- Carries four quarter-round magnets on the end of an air piston and closes their magnetic circuit behind. 3,000 a year.
- Datum: the face that the magnets lie on, z up toward the piston.
- Magnets: together 28.8 mm across, 10 mm high, poles alternating, about 1.2 T at their backs. They are bonded, and must find their own places while the glue cures.
- They pull on the sheet with 135 N and stop hard 5 million times.
- Piston: flat face at z = 4, with an 8 mm bore 9.3 mm deep. An M5 screw comes down the bore to z = 6.2. An O-ring, 8 x 1.5 mm, seals at the bore's mouth.
- A 3 mm dowel stands 3.5 mm out of the piston at (6.3, 6.3) and fixes the angle.
- The pack runs in a 29.7 mm pocket.

Half of each magnet's flux crosses to each neighbour through the yoke. With 150 mm² to a magnet, 75 × 1.2 / (14.4 × 4) is about 1.6 T. Low-carbon steel carries that; at 3 mm it would reach 2.1 T and saturate. So the plate is 4 mm thick, and as wide as the magnets.

Ribs 0.8 mm wide and 1.2 mm high form a cross on the magnet face. Each magnet pulls itself into the corner between two ribs and stays square while the epoxy cures. The ribs end at a 12 mm well in the middle, 0.2 mm deep, where spare glue gathers.

On the other side a 7.92 mm peg, 9 mm long, centres the yoke in the piston and gives the screw 6.8 mm of thread, which the 4 mm plate couldn't. A 3.1 mm hole takes the dowel, which also resists the screw's torque.

The body is turned and tapped from bar; the magnets' seats are milled, which leaves the ribs. Zinc plating protects it.

The model, in build123d:

```python
"""Yoke. Origin in the face that carries the magnets"""

from math import radians, tan
from build123d import *

PILOT_PLAY = 0.08  # off each spigot; it leaves room for the coats
EDGE = 0.3
DRILL_POINT = 118
M5 = 5
M5_DRILL = 4.2
M5_MOUTH = 5.7
DOWEL_HOLE_D = 3.1
MAGNETS = 4
MAGNET_D = 28.8
YOKE_T = 4
RIB_W, RIB_H = 0.8, 1.2  # each sector draws itself into the corner between two ribs
WELL_D, WELL_H = 12, 0.2  # the ribs end here, and spare glue gathers
PEG_D, PEG_H = 8, 9
YOKE_THREAD_L, YOKE_DRILL_L = 8.5, 10.2
KEY_AT = (6.3, 6.3)  # the dowel that clocks the yoke and takes the screw's torque, over the middle of a pole


def rims(part, *places):
    """The round edges about the piece's axis at these (diameter, height)."""
    circles = part.edges().filter_by(GeomType.CIRCLE)
    return [e for d, z in places for e in circles if abs(2 * e.radius - d) < 1e-4 and (e.arc_center - Vector(0, 0, z)).length < 1e-4]


def point_l(d):
    """The length of a drill's point."""
    return d / 2 / tan(radians(DRILL_POINT / 2))


def tapped_hole(d, thread_l, drill, drill_l, mouth, flat=False):
    """A countersunk blind thread, from z = 0 down."""
    tip = drill_l if flat else drill_l + point_l(drill)
    with BuildPart() as hole:
        with BuildSketch(Plane.XZ):
            Polygon((0, 0), (0, -tip), (drill / 2, -drill_l), (drill / 2, -thread_l), (d / 2, -thread_l), (d / 2, (d - mouth) / 2), (mouth / 2, 0), align=None)
        revolve(axis=Axis.Z)
    return hole.part


def steps(*sizes):
    """The half section of turned steps, each (diameter, from, to), to be revolved about z."""
    with BuildSketch(Plane.XZ) as section:
        for d, z0, z1 in sizes:
            with Locations((0, z0)):
                Rectangle(d / 2, z1 - z0, align=(Align.MIN, Align.MIN))
    return section.sketch


peg_d, top = PEG_D - PILOT_PLAY, YOKE_T + PEG_H
thread = tapped_hole(M5, YOKE_THREAD_L, M5_DRILL, YOKE_DRILL_L, M5_MOUTH)
with BuildPart() as yoke:
    revolve(steps((MAGNET_D, -RIB_H, YOKE_T), (peg_d, YOKE_T, top)), Axis.Z)
    chamfer(rims(yoke, (MAGNET_D, -RIB_H), (MAGNET_D, YOKE_T), (peg_d, top)), EDGE)
    # The sectors' seats, with the ribs left between them
    with BuildSketch():
        with PolarLocations(0, MAGNETS), Locations((RIB_W / 2, RIB_W / 2)):
            Rectangle(MAGNET_D, MAGNET_D, align=Align.MIN)
    extrude(amount=-RIB_H, mode=Mode.SUBTRACT)
    revolve(steps((WELL_D, -RIB_H, WELL_H)), Axis.Z, mode=Mode.SUBTRACT)
    with Locations((0, 0, top)):
        add(thread, mode=Mode.SUBTRACT)
    with Locations((*KEY_AT, YOKE_T)):
        CounterSinkHole(DOWEL_HOLE_D / 2, DOWEL_HOLE_D / 2 + EDGE, counter_sink_angle=90)

result = yoke.part
```
